At the front of a golf trolley, this part carries two free-running wheels, a plastic front wing and the tip of the nose shell. The datum is the frame's downward mounting face, 30 mm wide, on the centre line above the wheels' axis: M8 threads lie 36 mm behind and 14 ahead; the wheels' M8 bolts lie 40 mm below, and the wheels' inner caps bear on faces 124 mm to each side; the wing's upper face lies 18.4 mm below, with screws at ±8, 104 and 134 ahead, and the nose's screw is 119 ahead on the centre line. Each wheel, centred 146 mm out, may carry 220 N, or 440 N if the other lifts; a bag strap hooks in on each side, everything gets wet, and 1,200 are needed a year.

All these faces can be reached from one flat blank, so the axle is a single 5 mm plate of S355, laser cut, bent and powder coated. That saves a welding jig and keeps both wheels on one piece.

Two arms droop 11 degrees and then turn down into upright lugs for the wheels. A tongue 30 mm wide runs forward and steps down 13.4 mm to the wing.

Each arm has a three-cornered window, which takes the strap's hook and leaves two struts about 25 mm wide. They are weakest at the window's inner end: 220 N x 113 mm / 208 mm³ = 120 MPa. With all the load on one wheel it is 240 MPa, still below the steel's 355.

The wheels' holes and the wing's threads are drilled after bending, so errors in the bends don't set the wheels at different heights or shift the wing.

The model, in FreeCAD:

```python
"""Front axle. x to the right, y forward, z up; the origin lies on the centre line, 548 behind the wheels' axis and 5 below the frame's mounting face, level with the flat plate's underside. Heights among the constants are above the ground."""

import math
import FreeCAD as App
import Part
from FreeCAD import Vector

SIDES = (1, -1)  # right, left
BEAM_Z = 146
BEAM = 40
BEAM_LOW = BEAM_Z - BEAM / 2
WING_FRONT_VIEW = [(21, 82.6), (36, 72), (161, 72), (180, 122)]  # x, z of the upper face
WING_SCREWS = [(s * 8, y) for s in SIDES for y in (652, 682)]
STAY_W, STAY_KNEE, STAY_END, STAY_DROP, NOSE_TIP_BOSS = 30, 604, 690, 20, 667  # the tongue of the front axle that carries the wing
OMNI_R, OMNI_X, OMNI_Y = 61, 146, 548
ROW = 9
OMNI_CAP_T = 4
AXLE_T, AXLE_BOLTS, AXLE_ROOT, AXLE_DROOP = 5, (512, 562), 20, 11
PYLON_H = 25
AXLE_TOP = BEAM_LOW - PYLON_H
AXLE_X = OMNI_X - 2 * ROW - OMNI_CAP_T  # outer face of the stub's lug


def sin(a):
    return math.sin(math.radians(a))


def cos(a):
    return math.cos(math.radians(a))


def tan(a):
    return math.tan(math.radians(a))


def both(half):
    """Corners on the right, and their mirror images on the way back."""
    return [*half, *[(-c[0], *c[1:]) for c in reversed(half)]]


def outline(corners):
    """A closed line through corners (x, y, radius)."""
    points, n = [Vector(c[0], c[1], 0) for c in corners], len(corners)
    ends, edges = [], []
    for i, p in enumerate(points):
        r = corners[i][2] if len(corners[i]) > 2 else 0
        if not r:
            ends.append((p, p, p))
            continue
        before = (points[i - 1] - p).normalize()
        after = (points[(i + 1) % n] - p).normalize()
        half_angle = before.getAngle(after) / 2
        back = r / math.tan(half_angle)
        middle = p + (before + after).normalize() * (r / math.sin(half_angle) - r)
        ends.append((p + before * back, middle, p + after * back))
    for i, (a, middle, b) in enumerate(ends):
        if a != b:
            edges.append(Part.Arc(a, middle, b).toShape())
        edges.append(Part.LineSegment(b, ends[(i + 1) % n][0]).toShape())
    return Part.Wire(edges)


def allowance(angle, radius, t):
    return math.radians(abs(angle)) * (radius + bend_k(radius, t) * t)


def bend_k(radius, t):
    return 0.38 if radius <= t else 0.43


def setback(angle, radius, t):
    """How far the middle of a bend lies, in the flat, before the corner of the outer faces."""
    return (radius + t) * tan(abs(angle) / 2) - allowance(angle, radius, t) / 2


def flat(corners, t, holes=(), windows=()):
    """A blank with round holes (x, y, d) and windows."""
    rooms = [Part.makeCylinder(d / 2, t + 2, Vector(x, y, -1)) for x, y, d in holes]
    for window in windows:
        room = Part.Face(outline(window)).extrude(Vector(0, 0, t + 2))
        rooms.append(room.translated(Vector(0, 0, -1)))
    return Part.Face(outline(corners)).extrude(Vector(0, 0, t)).cut(rooms)


def folded(plate, t, bends):
    """A blank folded along bends (from, to, angle, radius). What lies to the right of a bend turns; inner bends are listed first."""
    up = Vector(0, 0, t)
    for k, (a, b, angle, radius) in enumerate(bends):
        a, b, zone = Vector(a[0], a[1], 0), Vector(b[0], b[1], 0), allowance(angle, radius, t)
        along = (b - a).normalize()
        out = Vector(along.y, -along.x, 0)
        start = a - out * (zone / 2)
        end = start + b - a
        band = Part.Face(Part.makePolygon([start, end, end + out * zone, start + out * zone, start])).extrude(up)
        parts = plate.cut(band).Solids
        if len(parts) < 2:
            continue
        centre = start + Vector(0, 0, t + radius if angle > 0 else -radius)
        axis = along * (-1 if angle > 0 else 1)
        solids = []
        for part in parts:
            turns = (part.CenterOfMass - start).dot(out) > 0
            solid = folded(part, t, bends[k + 1:])
            solids.append(solid.translated(out * -zone).rotated(centre, axis, abs(angle)) if turns else solid)
        for piece in plate.common(band).Solids:
            spans = [(v.Point - start).dot(along) for v in piece.Vertexes]
            p, q = start + along * min(spans), start + along * max(spans)
            section = Part.Face(Part.makePolygon([p, q, q + up, p + up, p]))
            solids.append(section.revolve(centre, axis, abs(angle)))
        return solids[0].multiFuse(solids[1:])
    return plate


def axle_blank():
    """Both wishbones and the wing's stay in one plate; the flat's z = 0 is its underside. The lower bag strap hooks into the wishbones' windows."""
    t, r, droop = AXLE_T, 1.5 * AXLE_T, AXLE_DROOP
    slight, square = setback(droop, r, t), setback(90 - droop, r, t)
    slant = (AXLE_X - AXLE_ROOT - slight) / cos(droop)
    knee = AXLE_ROOT + slant - slight - square
    stub = knee + AXLE_TOP - slant * sin(droop) - OMNI_R - square
    rear, front = AXLE_BOLTS[0] - 14, AXLE_BOLTS[1] + 36
    half = [(AXLE_ROOT + 4, rear, 0), (knee - 9, OMNI_Y - 19), (stub + 13, OMNI_Y - 19, 14), (stub + 13, OMNI_Y + 19, 14), (knee - 9, OMNI_Y + 19), (AXLE_ROOT + 4, front, 0)]
    fall, back = AXLE_TOP - t - WING_FRONT_VIEW[0][1], setback(STAY_DROP, r, t) - t / 2 * tan(STAY_DROP / 2)
    down, level = STAY_KNEE - back, STAY_KNEE + fall / sin(STAY_DROP) - 3 * back
    longer = level - back - STAY_KNEE - fall / tan(STAY_DROP)  # the flat, beyond both bends
    half += [(STAY_W / 2, front, 2), (STAY_W / 2, STAY_END + longer, 6)]
    windows = [[(s * 30, OMNI_Y - 23, 3), (s * 92, OMNI_Y, 2), (s * 30, OMNI_Y + 23, 3)] for s in SIDES]
    bends = [((s * x, OMNI_Y - s * 60), (s * x, OMNI_Y + s * 60), -a, r) for s in SIDES for x, a in ((AXLE_ROOT, droop), (knee, 90 - droop))]
    bends += [((STAY_W / 2 + 1, y), (-STAY_W / 2 - 1, y), a, r) for y, a in ((down, -STAY_DROP), (level, STAY_DROP))]
    return flat(both(half), t, [(0, NOSE_TIP_BOSS + longer, 5), *[(0, y, 8.5) for y in AXLE_BOLTS]], windows), bends


def axle_holes():
    """For the wheels' bolts and the wing's screws; drilled after bending."""
    z, stay = OMNI_R - AXLE_TOP + AXLE_T, WING_FRONT_VIEW[0][1] - AXLE_TOP + AXLE_T
    wheels = [Part.makeCylinder(8.2 / 2, AXLE_T + 2, Vector(s * (AXLE_X + 1), OMNI_Y, z), Vector(-s, 0, 0)) for s in SIDES]
    return wheels + [Part.makeCylinder(5 / 2, AXLE_T + 2, Vector(x, y, stay - 1)) for x, y in WING_SCREWS]


blank, bends = axle_blank()
axle = folded(blank, AXLE_T, bends).cut(axle_holes())

result = axle.removeSplitter()
Part.show(result)
```
